- The top of a brushless motor's rotor: it joins magnet ring, shaft and propeller.
- Datum: z = 0 is the top of the upper bearing's inner ring, which is 5.6 mm outside.
- Shaft: hardened steel, 4 mm h6, ending at z = 5.3.
- Fixed parts below: a bearing lip with a 7.6 mm bore, up to z = 0.8, and the winding, up to z = 2.1.
- Magnet ring: 27.4 mm outside, 25.8 mm bore, top edge at z = 4.2, bonded.
- Propeller: hub 7.5 mm thick, with a 6 mm bore that has flats 5.32 mm apart. A 0.6 mm washer and an M5 nut with 6.4 mm of thread go above it.
- Loads: 10 N up, 0.15 N m, 10,500 rpm. The winding needs air and may run 80 K above ambient.
- Quantity: 2,400 a year.

Everything here must run true, so the bell is turned from 6061 bar, with the shaft's bore and the ring's spigot cut in one chucking. Vents and flats are milled afterwards.

The bore is 3.97 mm H7, which makes the press 0.010 to 0.030 mm tight over 3.4 mm of length. The loosest fit gives about 84 MPa, and with friction of 0.1 that holds 84 × π × 4 × 3.4 × 0.1 = 360 N cold. At 80 K warmer some 200 N remains, against 10 N of thrust. Only the 9 mm hub grips; the thin nose that meets the bearing is bored 4.1 mm.

The crown's underside clears the winding by 0.6 mm. Six 5.5 mm vents leave 3.3 mm spokes. The stud is 5.88 mm across with flats 5.2 mm apart, so the propeller slides on and the flats take the torque. The M5 end stands 5.2 mm into the nut.

The model, in build123d:

```python
"""Bell. The rotor's vented crown, with the propeller adapter: a stud with two driving flats and an M5 end. Rotor and propeller are each balanced.
Heights here start 8.5 mm below the brief's datum: its z = 0, the top of the bearing's inner ring, is BEARING_TOP."""

from build123d import *

SHAFT_D = 4
BEARING_TOP = 8.5
RING_D = 27.4
RING_BORE = 25.8
BELL_UNDER, RING_TOP, BELL_RIM, BELL_CROWN, PROP_SEAT, BELL_HUB_D, BELL_NOSE_D = 11.2, 12.7, 13.4, 14.2, 15.5, 9, 5.6
BELL_VENTS, BELL_VENT_D, BELL_VENT_R = 6, 5.5, 8.8
SHAFT_TOP = 13.8
SHAFT_PRESS = 0.03
RING_GLUE = 0.04
STUD_PLAY = 0.12
PROP_SEAT_D, BELL_HUB_Z, NOSE_BORE = 10, 9.8, 4.1  # only the thick hub grips the shaft
STUD_D, STUD_FLATS, STUD_SHOULDER, STUD_RELIEF, STUD_TOP, PROP_THREAD = 6, 5.2, 21.3, (3.9, 1.3), 28.8, 5


def round_body(profile):
    """A solid of revolution about z through (radius, z) points."""
    with BuildPart(mode=Mode.PRIVATE) as part:
        with BuildSketch(Plane.XZ):
            with BuildLine():
                Polyline(*profile, close=True)
            make_face()
        revolve(axis=Axis.Z)
    return part.part


UP = (Align.CENTER, Align.CENTER, Align.MIN)

relief, thread = STUD_SHOULDER + STUD_RELIEF[1], PROP_THREAD / 2
spigot, bore, stud = (RING_BORE - RING_GLUE) / 2, (SHAFT_D - SHAFT_PRESS) / 2, (STUD_D - STUD_PLAY) / 2
with BuildPart() as part:
    add(round_body([(bore, BELL_HUB_Z + 0.3), (NOSE_BORE / 2, BELL_HUB_Z), (NOSE_BORE / 2, BEARING_TOP), (BELL_NOSE_D / 2, BEARING_TOP), (BELL_NOSE_D / 2, BELL_HUB_Z), (BELL_HUB_D / 2, BELL_HUB_Z),
                    (BELL_HUB_D / 2, BELL_UNDER), (spigot - 0.3, BELL_UNDER), (spigot, BELL_UNDER + 0.3), (spigot, RING_TOP), (RING_D / 2, RING_TOP),
                    (RING_D / 2, BELL_RIM - 0.3), (RING_D / 2 - 0.3, BELL_RIM), (PROP_SEAT_D / 2, BELL_CROWN), (PROP_SEAT_D / 2, PROP_SEAT),
                    (stud, PROP_SEAT), (stud, STUD_SHOULDER), (STUD_RELIEF[0] / 2, STUD_SHOULDER), (STUD_RELIEF[0] / 2, relief),
                    (thread, relief), (thread, STUD_TOP - 0.5), (thread - 0.5, STUD_TOP), (0, STUD_TOP), (0, SHAFT_TOP), (bore, SHAFT_TOP)]))
    with Locations((0, STUD_FLATS / 2 + 1, PROP_SEAT), (0, -STUD_FLATS / 2 - 1, PROP_SEAT)):
        Box(STUD_D, 2, STUD_SHOULDER - PROP_SEAT, align=UP, mode=Mode.SUBTRACT)
    with PolarLocations(BELL_VENT_R, BELL_VENTS):
        Hole(BELL_VENT_D / 2)

result = part.part
```
